The top cover of an observation quadcopter keeps rain off its electronics and carries the satellite receiver. Heights are from its rim, positions from the aircraft's centre, nose toward -y.

- It covers a plate at rim level that reaches x = ±120, y = -141 and +103, and leads that rise to 55 mm at the centre.
- Two 16 mm tubes along x, at y = ±68 and 10 mm up, leave at both sides, with a battery socket between them. A 5 mm closed-cell foam seal, bonded inside each end of the cover, fills the opening round them.
- Propellers sweep 458 mm circles about (±285, ±275), 40 mm up.
- The receiver's round foot, 46 mm across, sits level on top at the centre, with three M2.5 screws on a 28 mm circle and a lead.
- An 18 mm switch collar at y = 55 rises to 65.5 mm. A 2 mm foam ring round it, based at 59.4 mm, should be squeezed to 1.4 mm.
- Brackets below offer M2.5 threads at x = ±45 and ±61, y = ±63.
- Sun and rain; 100 a year.

A hundred a year doesn't pay for an injection tool, so I form this from black ASA sheet, which stands sunlight, over a raised tool. The wall is 1.2 mm. The skirts lean 4 degrees so that the sheet releases.

The propellers set the plan. It is 366 mm long on the centreline but only about 160 mm at the ends, 124 mm out. That diamond stays about 24 mm outside the circles. The ends are trimmed open, because tubes and battery sockets pass there; the foam seals keep the rain out.

Two raised flats stand on the crown. The receiver's is at 66 mm, above the leads. The switch's is at 62 mm, which puts the underside at 60.8 mm and squeezes the foam ring to 1.4 mm. Its 19 mm hole clears the collar by 0.5 mm all round and lets the cover fit only one way round.

The eight 2.9 mm screw holes are drilled square to the skin, so the heads sit flat. Two shallow grooves run fore and aft. A raised tool can't form them in the outer face, so they are routed 0.5 mm deep afterwards, which leaves 0.7 mm of wall.

The part in CadQuery (millimetres):

```python
"""Canopy."""

import math
import cadquery as cq

M25_CLEAR = 2.9
LENGTH = 550
CORNERS = ((-1, -1), (1, -1), (1, 1), (-1, 1))  # signs of x and y at the four corners
CANOPY_WIDTH = 248
CANOPY_WALL = 1.2
CANOPY_SKIRT = 3  # formed past the rim, and trimmed off
CANOPY_DRAFT = 4
CANOPY_STEP = 12
CANOPY_ROWS = (  # from the middle out: half length, height, fullness; the tail is like the nose
    (183, 63, 2), (179, 62, 2), (166, 58.5, 2), (150, 52.5, 2.1), (134, 45.5, 2.4), (118, 38.5, 3),
    (103, 32, 3.9), (90, 27, 5.2), (83, 23.8, 6.7), (80, 22.5, 8), (80, 22.2, 8), (80, 22.2, 8),
)
CROWN_D, CROWN_HEIGHT, CROWN_DRAFT, CROWN_R = 42, 66, 12, 4
BOSS_D, BOSS_HEIGHT = 32, 62  # a raised flat round the button, behind the receiver
CANOPY_SCREWS_X, CANOPY_SCREW_Y = (45, 61), 63
SEAM_X, SEAM_LENGTH, SEAM_WIDTH = 52.5, 110, 1.5
SEAM_DEPTH = 0.5  # cut into the outer face, not through it; the left one mirrors the right one
PUCK_PCD = 28
PUCK_CABLE_HOLE = 10
BUTTON_Y = 55
POST_COLLAR = 18
POST_HOLE = POST_COLLAR + 1


def canopy_section(x, half, height, fullness):
    """An arch along the canopy, from nose to tail, leaning in from its skirt by the draft."""
    high = height + CANOPY_SKIRT
    lean = high * math.tan(math.radians(CANOPY_DRAFT))
    fine = []
    for k in range(801):
        t = k * math.pi / 800
        rise = abs(math.sin(t)) ** (2 / fullness) if 0 < k < 800 else 0
        fine.append(cq.Vector(x, (half - lean * rise) * math.copysign(abs(math.cos(t)) ** (2 / fullness), math.cos(t)), high * rise - CANOPY_SKIRT))
    run = [0]
    for a, b in zip(fine, fine[1:]):
        run.append(run[-1] + (b - a).Length)
    points = [fine[0]]
    for k in range(1, 24):
        s = run[-1] * k / 24
        i = sum(r <= s for r in run) - 1
        points.append(fine[i] + (fine[i + 1] - fine[i]) * ((s - run[i]) / (run[i + 1] - run[i])))
    points.append(fine[-1])
    ways = [cq.Vector(0, -lean, way * high).normalized() * (run[-1] / 24) for way in (1, -1)]
    arch = cq.Edge.makeSpline(points, tangents=ways, parameters=list(range(25)), scale=False)
    return cq.Wire.assembleEdges([arch, cq.Edge.makeLine(points[-1], points[0])])


def canopy_body(wall=0.0):
    """The canopy as a solid, a little past its rim and its ends; with a wall, the room under it."""
    rows = [*reversed(CANOPY_ROWS[1:]), *CANOPY_ROWS]
    sections = []
    for k, (half, height, fullness) in enumerate(rows):
        before, after = rows[max(k - 1, 0)], rows[min(k + 1, len(rows) - 1)]
        inset = [wall * math.hypot(1, (after[i] - before[i]) / (2 * CANOPY_STEP)) for i in (0, 1)]
        squarer = wall * (fullness - 2) / 15  # keeps the wall even round a full section's shoulders
        sections.append(canopy_section((k - len(CANOPY_ROWS) + 1) * CANOPY_STEP, half - inset[0], height - inset[1], fullness + squarer))
    body = cq.Workplane(obj=cq.Solid.makeLoft(sections))
    for y, d, height in ((0, CROWN_D, CROWN_HEIGHT), (BUTTON_Y, BOSS_D, BOSS_HEIGHT)):
        top = d / 2 - wall * math.tan(math.radians(45 - CROWN_DRAFT / 2))
        cone = cq.Solid.makeCone(
            top + 16 * math.tan(math.radians(CROWN_DRAFT)), top, 16, pnt=cq.Vector(0, y, height - wall - 16)
        )
        body = body.union(cq.Workplane(obj=cone).faces(">Z").edges().fillet(CROWN_R - wall))
    return body


def canopy_seats(body):
    """Where each of the eight screws bears on the canopy, with z square to the skin; two for each corner."""
    seats = []
    for x in CANOPY_SCREWS_X:
        line = cq.Edge.makeLine(cq.Vector(x, CANOPY_SCREW_Y, 0), cq.Vector(x, CANOPY_SCREW_Y, 2 * CROWN_HEIGHT))
        hit = max(line.intersect(body.val()).Vertices(), key=lambda v: v.Center().z)
        skin = min(body.val().Faces(), key=lambda face: face.distance(hit))
        seats.append((hit.Center(), skin.normalAt(hit.Center())))
    return [
        cq.Plane(origin=(sx * at.x, sy * at.y, at.z), normal=(sx * way.x, sy * way.y, way.z))
        for sx, sy in CORNERS
        for at, way in seats
    ]


body = canopy_body()

seams = (
    cq.Workplane("XY")
    .pushPoints([(-SEAM_X, 0), (SEAM_X, 0)])
    .slot2D(SEAM_LENGTH + SEAM_WIDTH, SEAM_WIDTH, 90)
    .extrude(2 * CROWN_HEIGHT)
    .cut(canopy_body(SEAM_DEPTH))
)

screw_holes = cq.Workplane("XY")
for seat in canopy_seats(body):
    screw_holes.add(cq.Workplane(seat).workplane(offset=-3).circle(M25_CLEAR / 2).extrude(6))

cable_hole = cq.Workplane("XY").circle(PUCK_CABLE_HOLE / 2).extrude(2 * CROWN_HEIGHT)
puck_screws = (
    cq.Workplane("XY")
    .polarArray(PUCK_PCD / 2, 90, 360, 3)
    .circle(M25_CLEAR / 2)
    .extrude(2 * CROWN_HEIGHT)
)
post_hole = cq.Workplane("XY").center(0, BUTTON_Y).circle(POST_HOLE / 2).extrude(2 * CROWN_HEIGHT)

result = (
    body
    .cut(seams)
    .intersect(cq.Workplane("XY").box(CANOPY_WIDTH, LENGTH, 2 * CROWN_HEIGHT, centered=(True, True, False)))
    .cut(canopy_body(CANOPY_WALL))
    .cut(screw_holes)
    .cut(cable_hole)
    .cut(puck_screws)
    .cut(post_hole)
)
```
